- Joins a drone's motor to its arm tube and houses the speed controller.
- Datum: rotor axis z, up; z = 0 on the tube's axis; the arm comes from −x.
- Tube: 30 mm outside, ends at x −50, with a 3 mm dowel hole in its underside at x −62. The controller's leads come through it, two of 4.5 mm and one of 2.5 mm. A separate cap presses it down from above, with M3 threads at x −86 and −70, y ±21.
- Motor, 90 mm across, hangs below: base at z −18, 30 mm pilot, four M4 threads on a 38 mm circle, on the diagonals. Its turning shaft end, 15 mm across, stands up through the pilot hole to z −8.8. It needs cooling air from above, and sends up three 4 mm leads, 30 to 37 mm from the axis and about 75° from +x toward −y.
- Lid: 94 mm across, at z 12.5, with M2 screws at 43.5 mm radius on the diagonals. The controller hangs from it, 76 mm across, down to z −7.3.
- Loads: 137 N up the axis, 6 N m about it.
- Rain, 40 °C. 600 a year.

The housing is a cup with half a tube clamp on its side. Thrust acts 74 mm from the clamp's middle, about 10 N m, so the neck is 35 mm wide and 48 mm long, and blends into the cup with 14 mm radii. A dowel from below fixes the tube's angle, and with it the rotor's. A 22 mm hole lets the arm's leads in.

The outside is 94 mm at the lid and steps to 90 mm, to match the motor. Walls are 1.5 mm and the floor is 2.5 mm. The floor lies at z −15.5, which leaves 8 mm under the controller for the motor's leads.

Five curved windows in the floor pass cooling air and those leads. The air enters the cup by three slots in the outer wall, each 40 mm wide and 5 mm high, from z −13.5 to −8.5, facing +x, +y and −y. The motor draws about 800 W in hover, and even a tenth of that is 80 W of heat. At 5 m/s the slots' 600 mm² pass 3 l/s, which carries off about 100 W if it warms by 30 K. A single slot, 3 mm high and 13.5 mm wide, would pass 0.2 l/s and carry off only 7 W. Rain can enter too, so what is inside must stand it.

6061 conducts heat well and is easily milled. At 600 a year milling avoids a die, and cup, motor face and tube seat come from three directions.

CAD program (build123d, mm):

```python
"""Pod housing. A vented cup for the potted speed controller, with the lower half of the tube clamp; the motor hangs under its floor."""

from math import cos, radians, sin
from build123d import *

PITCH = {2: 0.4, 3: 0.5, 4: 0.7, 5: 0.8, 6: 1.0}
CLEAR = {2: 2.4, 3: 3.4, 4: 4.5, 5: 5.5, 6: 6.6}
LEAD_IN = 0.5
TUBE_D = 30
TUBE_PIN = 3
TUBE_PIN_L = 6
POD_PIN_X = -62
POD_D = 94
MOTOR_D = 90
POD_SEAM = 12.5
POD_STEP = -7
POD_FLOOR = -15.5
POD_BOTTOM = -18
POD_ROOMS = [(87, POD_FLOOR), (91, POD_STEP + 1.5)]  # bore and floor
AIR_R, AIR_W, AIR_ARC, AIR_ANGLES = 33, 14, 26, (0, 75, 135, 225, 285)  # windows in the floor, for the motor's air
NECK_W, NECK_X, NECK_END, NECK_BLEND, NECK_WAY = 35, -50, -98, 14, 22
LUG_X, LUG_Y, LUG_R, LUG_H, SPLIT = (-86, -70), 21, 3.5, 8.5, 0.5
CAP_RIB_H = 11.5
LID_SCREW_R = 43.5
LID_BOSS_R = 2.5
VENT_Z, VENT_H, VENT_CUTTER, VENT_R, VENT_ARC, VENT_ANGLES = -13.5, 5, 25, 53.5, 37, (0, 90, 270)  # air slots, 40 mm wide inside: a disc cutter runs round the wall on that radius
CARRIER_PILOT = 30
CARRIER_PCD = 38
HIGH = (Align.CENTER, Align.CENTER, Align.MAX)
CUT = Mode.SUBTRACT
X = Vector(1, 0, 0)
Z = Vector(0, 0, 1)


def facing(origin, normal, x_dir=None):
    """A place whose z is the given normal."""
    return Location(Plane(origin=origin, z_dir=normal, x_dir=x_dir))


def drilled(places, d, depth):
    """Holes that go down each place's z."""
    with Locations(*places):
        Cylinder(d / 2, depth, align=HIGH, mode=CUT)


def tapped(places, d, depth):
    """Blind threads, with the core drilled three pitches deeper."""
    drilled(places, d, depth)
    drilled(places, round(d - PITCH[d], 1), depth + 3 * PITCH[d])


def lead_in(places, d):
    """The chamfer at the mouth of a bore."""
    with Locations(*places):
        Cone(d / 2, d / 2 + LEAD_IN, LEAD_IN, align=HIGH, mode=CUT)


def rounded(face, outer=0, inner=0):
    """The face with its sharp outer and inner corners rounded."""
    def corners(f, convex):
        found = []
        for v in f.vertices():
            ways = [e.tangent_at(0) if (e.position_at(0) - Vector(v)).length < 1e-4 else -e.tangent_at(1)
                    for e in f.edges() if any(w.is_same(v) for w in e.vertices())]
            if len(ways) == 2 and (ways[0] + ways[1]).length > 0.05:
                if f.is_inside(Vector(v) + (ways[0] + ways[1]).normalized() * 0.05) == convex:
                    found.append(v)
        return found
    for radius, convex in ((inner, False), (outer, True)):
        if radius and corners(face, convex):
            face = face.fillet_2d(radius, corners(face, convex))
    return face


def polar(radius, angle):
    return radius * cos(radians(angle)), radius * sin(radians(angle))


POD_PIN_HOLE = facing((POD_PIN_X, 0, -NECK_W / 2), -Z)
LID_SCREWS = [polar(LID_SCREW_R, 45 + 90 * k) for k in range(4)]
CARRIER_SCREWS = [polar(CARRIER_PCD / 2, 45 + 90 * k) for k in range(4)]
LUGS = [(x, s * LUG_Y) for x in LUG_X for s in (1, -1)]


def pod_plan(d):
    """The pod's round, blended into its neck."""
    with BuildSketch() as plan:
        Circle(d / 2)
        Rectangle(-NECK_END, NECK_W, align=(Align.MAX, Align.CENTER))
    return rounded(plan.face(), inner=NECK_BLEND)


def pod_room(bore):
    """The inside of the pod, with the bosses for the lid's screws."""
    with BuildSketch() as room:
        Circle(bore / 2)
        with PolarLocations(LID_SCREW_R + 1, 4, start_angle=45):
            Circle(LID_BOSS_R + 1, mode=CUT)
    return rounded(room.face(), 6.2)


def neck_plan():
    """The tube clamp from above, with its four lugs."""
    with BuildSketch() as plan:
        with Locations((NECK_END, 0)):
            Rectangle(NECK_X - NECK_END, NECK_W, align=(Align.MIN, Align.CENTER))
        with Locations(*[(x, 0) for x in LUG_X]):
            SlotCenterToCenter(2 * LUG_Y, 2 * LUG_R, rotation=90)
    return rounded(plan.face(), inner=3.2)


def neck_section(side):
    """The upper (1) or lower (-1) half of the tube clamp, seen along the arm. A rib runs along each side of the upper one."""
    lugs = 2 * (LUG_Y + LUG_R + 3), 2 * LUG_H
    with BuildSketch() as section:
        Circle(NECK_W / 2 - (0.5 if side > 0 else 0))
        Rectangle(*((NECK_W, 2 * CAP_RIB_H) if side > 0 else lugs))
    with BuildSketch(Plane.YZ.offset(NECK_END)) as half:
        add(rounded(section.face(), inner=4.2 if side > 0 else 6.2))
        Rectangle(*lugs)
        Circle(TUBE_D / 2, mode=CUT)
        with Locations((0, side * SPLIT)):
            Rectangle(80, 40, align=(Align.CENTER, Align.MAX if side > 0 else Align.MIN), mode=CUT)
    return half.sketch


with BuildSketch(Plane.YZ.offset(NECK_END)) as round_the_neck:
    Rectangle(80, 60)
with BuildPart() as housing:
    extrude(Pos(0, 0, POD_BOTTOM) * pod_plan(MOTOR_D), POD_STEP - POD_BOTTOM, dir=Z)
    extrude(Pos(0, 0, POD_STEP) * pod_plan(POD_D), POD_SEAM - POD_STEP, dir=Z)
    extrude(Pos(0, 0, POD_BOTTOM) * neck_plan(), -POD_BOTTOM, dir=Z)
    extrude(round_the_neck.sketch - neck_section(-1), NECK_X - NECK_END, dir=X, mode=CUT)
    for bore, floor in POD_ROOMS:
        extrude(Pos(0, 0, floor) * pod_room(bore), POD_SEAM - floor, dir=Z, mode=CUT)
    drilled([Pos(NECK_X, 0, 0) * Rot(0, -90, 0)], NECK_WAY, 10)
    drilled([Pos(0, 0, POD_FLOOR)], CARRIER_PILOT, 5)
    lead_in([facing((0, 0, POD_BOTTOM), -Z)], CARRIER_PILOT)
    drilled([Pos(x, y, POD_FLOOR) for x, y in CARRIER_SCREWS], CLEAR[4], 5)
    with BuildSketch(Plane.XY.offset(POD_FLOOR)):
        for a in AIR_ANGLES:
            SlotArc(CenterArc((0, 0), AIR_R, a - AIR_ARC / 2, AIR_ARC, mode=Mode.PRIVATE), AIR_W)
    extrude(amount=-5, mode=CUT)
    drilled([POD_PIN_HOLE], TUBE_PIN - 0.02, TUBE_PIN_L)
    drilled([Pos(x, y, 0) for x, y in LUGS], CLEAR[3], 12)
    tapped([Pos(x, y, POD_SEAM) for x, y in LID_SCREWS], 2, 6)
    with BuildSketch(Plane.XY.offset(VENT_Z)):
        for a in VENT_ANGLES:
            SlotArc(CenterArc((0, 0), VENT_R, a - VENT_ARC / 2, VENT_ARC, mode=Mode.PRIVATE), VENT_CUTTER)
    extrude(amount=VENT_H, mode=CUT)

result = housing.part
```
